- Closes the status light's window in a drone's tail, and lets the pilot see the light's colour from behind.
- The window goes through a 3 mm wall. It is 22 mm high, 18 mm wide at the bottom and 28 mm at the top, where it is open to the body's upper edge.
- Behind the wall sits an LED module. Its domed LED, 8 mm across, reaches 3 mm forward into the window at mid-height.
- The lens is glued in and must stay flush inside, so that the module can lie against it.
- Outdoors, with knocks from handling and daily washing.
- Yearly need: 3,000.

A clear part that gets knocked is best in polycarbonate, injection moulded. The plug follows the window with 0.05 mm of clearance on each side, which leaves a thin glue line. It fills the full 3 mm of wall and stands another 3 mm proud, with sides leaning 10°, so the light also shows from the side.

The back is hollowed 4.2 mm deep, with a rim about 2 mm wide. That gives the LED's 3 mm dome room and leaves a 1.8 mm front, close to the rim's thickness, so the part cools evenly. Five shallow upright ribs, 0.5 mm high, run down the front.

Knocked polycarbonate cracks from sharp corners, so the hollow's inside corners are rounded to 0.5 mm, both between the sides and round the hollow's floor; the LED stays well clear of them.

The gate is on a 2 mm wide land under the proud portion. Its trimmed stub then stays outside the window and cannot hold the lens off its seat.

The part in FreeCAD (millimetres):

```python
"""Tail lens. z = 0 on the wall's outside, and rearward; y is up, with the body's upper edge at y = 27."""

import math
import FreeCAD as App
import Part
from FreeCAD import Vector

DRAFT = 1
BODY_TOP = 27
BODY_WALL = 3
TAIL_TOP_W, TAIL_LOW_W, TAIL_H = 28, 18, 22
LENS_GATE = (2, 1.4)
LENS_BLEND = 0.5  # the radius in the hollow's corners, against cracks from knocks


def tan(degrees):
    return math.tan(math.radians(degrees))


def rect(x0, x1, y0, y1):
    return [(x0, y0), (x1, y0), (x1, y1), (x0, y1)]


def ring_of(points):
    return zip(points, points[1:] + points[:1])


def inset(points, by):
    """The outline, given anticlockwise, with every side moved inward."""
    normals = [Vector(a[1] - b[1], b[0] - a[0], 0).normalize() for a, b in ring_of(points)]
    moves = [(m + n) * (by / (1 + m.dot(n))) for m, n in zip(normals[-1:] + normals, normals)]
    return [(x + move.x, y + move.y) for (x, y), move in zip(points, moves)]


def outline(points, z):
    corners = [Vector(x, y, z) for x, y in points]
    return Part.Face(Part.makePolygon(corners + corners[:1]))


def drafted(points, start, end, draft=0):
    """An outline extruded from z = start to z = end, narrowing by the draft."""
    if not draft:
        return outline(points, start).extrude(Vector(0, 0, end - start))
    far_points = inset(points, abs(end - start) * tan(draft))
    near = [Vector(x, y, start) for x, y in points]
    far = [Vector(x, y, end) for x, y in far_points]
    faces = [outline(points, start), outline(far_points, end)]
    for (a, b), (c, d) in zip(ring_of(near), ring_of(far)):
        faces.append(Part.Face(Part.makePolygon([a, b, d, c, a])))
    skin = Part.Compound(faces)
    skin.sewShape()  # joins the faces along shared edges, which fillets need
    shell = skin.Shells[0]
    if shell.Volume < 0:
        shell.reverse()
    return Part.Solid(shell)


def tail_window():
    return [(-TAIL_LOW_W / 2, BODY_TOP - TAIL_H), (TAIL_LOW_W / 2, BODY_TOP - TAIL_H), (TAIL_TOP_W / 2, BODY_TOP), (-TAIL_TOP_W / 2, BODY_TOP)]


window = inset(tail_window(), 0.05)
sill = min(y for _, y in window)

# rounded but for its mouth, which stays flush
hollow = drafted(inset(window, 2), -BODY_WALL, 1.2, 3 * DRAFT)
hollow = hollow.makeFillet(LENS_BLEND, [edge for edge in hollow.Edges if edge.CenterOfMass.z > 0.1 - BODY_WALL])

lens = drafted(window, -BODY_WALL, 0).multiFuse([
    drafted(window, 0, 3, 10),
    drafted(rect(-LENS_GATE[0] / 2, LENS_GATE[0] / 2, sill, sill + 1), 0, LENS_GATE[1]),
]).removeSplitter()
lens = lens.cut(hollow)
ribs = [drafted(rect(x - 0.9, x + 0.9, BODY_TOP - TAIL_H + 3, BODY_TOP - 3), 3, 3.5, 30) for x in range(-6, 7, 3)]
lens = lens.multiFuse(ribs).removeSplitter()

result = lens
Part.show(result)
```
